This part closes one end of a sealed motor housing and carries a track gearmotor, with the shaft coming out into pool water. Measure outward from the housing's end face, on the shaft's axis.

Housing: bore 43.4 mm; holes for four 3.5 mm tapping screws at ±22 mm both ways. Gearmotor: 36 mm across, front face at 42 mm, centring boss 22 × 2.5 mm, four M3 threads 7 mm deep on a 28 mm circle, 8 mm shaft. The shaft's far end has its own bearing. Use a stock 8 × 19 × 7 lip seal and a 45 × 2 O-ring. A pinion hub, 14 mm across, starts at 55.5 mm. A foam float grips the outside from 18 to 44 mm, in a saddle 42 mm across.

Torque reaches 2.6 N m. Water stands 2.5 m above it, so nothing may leak, including past the motor's screws. 40,000 a year.

Glass-filled PP takes up hardly any water and stays stiff enough to keep the seals in line, so the pod is one moulding with all its steps round the shaft's axis.

A 43.2 mm spigot centres it in the housing. The 54 mm square flange is 4 mm thick and has a groove 1.55 mm deep, which squeezes the 2 mm O-ring by 22%. The four flange screws stand outside the ring, so they need no seals. Each carries 2.6 / (4 × 0.031) = 21 N from the torque.

The barrel's wall is about 3 mm. Its outside tapers from 44 to 43 mm, which is still larger than the float's saddle, so the float grips it. At the front, a recess takes the motor's boss, then comes a shoulder and the seal's bore. The gearbox screws do pass into the dry side. They get 3.15 mm holes and flat pads 8.4 mm across for self-sealing washer heads. Pads and seal boss end at 53.5 mm, 2 mm short of the pinion. The screw heads, 2.4 mm high, reach 55.9 mm, but pass outside the hub with 14 - 4 - 7 = 3 mm to spare.

The model, in FreeCAD:

```python
"""Motor pod. z runs outward along the shaft from the robot's middle plane; the housing's end face is at z = 85."""

import math
import FreeCAD as App
import Part
from FreeCAD import Vector

CLEAR = {2.9: 3.3, 3: 3.4, 3.5: 3.9, 4: 4.5, 4.2: 4.6, 5: 5.5}
SIDES = (-1, 1)
SEALED_HOLE, SEALED_HEAD = 0.15, {3: 8, 4: 10}  # play of a self-sealing screw, and its washer head
NECK_Y, POD_SCREW, POD_R, POD_FLANGE, DRIVE_Y = 85, 22, 22, 4, 127
SEAL, SEAL_SEAT, MOTOR_BOSS = (8, 19, 7), 4.2, (22, 2.5)  # twin-lip seal 8 x 19 x 7
GEARBOX_D = 36
GEARBOX_PCD = 28


def tan(degrees):
    return math.tan(math.radians(degrees))


def polar(r, degrees):
    return r * math.cos(math.radians(degrees)), r * math.sin(math.radians(degrees))


def outline(half, r, z):
    """A rounded square as a wire, square to the z axis."""
    bends, edges = [], []
    for k in range(4):
        x, y = polar((half - r) * math.sqrt(2), 45 + 90 * k)
        bends.append([Vector(x + a, y + b, z) for a, b in (polar(r, 90 * k + turn) for turn in (0, 45, 90))])
    for bend, following in zip(bends, bends[1:] + bends):
        edges.append(Part.Arc(*bend).toShape())
        edges.append(Part.LineSegment(bend[-1], following[0]).toShape())
    return Part.Wire(edges)


def prism(half, r, start, end, draft):
    """The rounded square as a solid; it shrinks toward the end."""
    by = abs(end - start) * tan(draft)
    return Part.makeLoft([outline(half, r, start), outline(half - by, r - by, end)], True, True)


def pin(d, at, start, end, draft=0):
    """A boss or a hole, d across at its start; with draft it shrinks toward the end."""
    base, direction, length = Vector(*at, start), Vector(0, 0, end - start), abs(end - start)
    if draft:
        return Part.makeCone(d / 2, d / 2 - length * tan(draft), length, base, direction)
    return Part.makeCylinder(d / 2, length, base, direction)


def turned(profile):
    """A solid of revolution about z through (radius, z)."""
    points = [Vector(r, 0, z) for r, z in profile]
    return Part.Face(Part.makePolygon(points + points[:1])).revolve(Vector(0, 0, 0), Vector(0, 0, 1), 360)


def seal_boss(face):
    return pin(SEAL[1] + 6.5, (0, 0), face + SEAL_SEAT + SEAL[2] + 0.3, face + 1, -1)


def seal_bore(face):
    """From a motor's face outward: the seat of its centring boss, a shoulder, and the seal's bore with its lead-in."""
    top, r = face + SEAL_SEAT + SEAL[2] + 0.3, SEAL[1] / 2
    return turned([(0, face), (MOTOR_BOSS[0] / 2 + 0.05, face), (MOTOR_BOSS[0] / 2 + 0.05, face + MOTOR_BOSS[1] + 0.2), (6, face + MOTOR_BOSS[1] + 0.2), (6, face + SEAL_SEAT), (r, face + SEAL_SEAT), (r, top - 0.7), (r + 0.4, top), (0, top)])


POD_SCREWS = [(s * POD_SCREW, t * POD_SCREW) for s in SIDES for t in SIDES]
GEARBOX_SCREWS = [polar(GEARBOX_PCD / 2, 45 + 90 * k) for k in range(4)]
POD_RING = (45, 2)  # O-ring, bore and cord

top, r = DRIVE_Y + SEAL_SEAT + SEAL[2] + 0.3, POD_RING[0] / 2
pod = prism(POD_SCREW + 5, 5, NECK_Y, NECK_Y + POD_FLANGE, 1)
pod = pod.fuse(turned([(0, NECK_Y - 4), (POD_R - 1, NECK_Y - 4), (POD_R - 0.45, NECK_Y - 3), (POD_R - 0.4, NECK_Y + 1), (POD_R, NECK_Y + 1), (POD_R - 0.45, DRIVE_Y + 2), (POD_R - 1.5, DRIVE_Y + 3), (0, DRIVE_Y + 3)]))
pod = pod.multiFuse([seal_boss(DRIVE_Y)] + [pin(SEALED_HEAD[3] + 0.4, at, top, DRIVE_Y + 1, -1) for at in GEARBOX_SCREWS]).removeSplitter()
pod = pod.cut(pin(GEARBOX_D + 1, (0, 0), DRIVE_Y, NECK_Y - 5, -0.55)).cut(seal_bore(DRIVE_Y))
pod = pod.cut(turned([(r - 0.1, NECK_Y), (r + 2.6, NECK_Y), (r + 2.6, NECK_Y + 1.55), (r - 0.1, NECK_Y + 1.55)]))
pod = pod.cut([pin(3 + SEALED_HOLE, at, top, DRIVE_Y - 1, -0.55) for at in GEARBOX_SCREWS] + [pin(CLEAR[3.5], at, NECK_Y, NECK_Y + POD_FLANGE) for at in POD_SCREWS])

result = pod.removeSplitter()
Part.show(result)
```
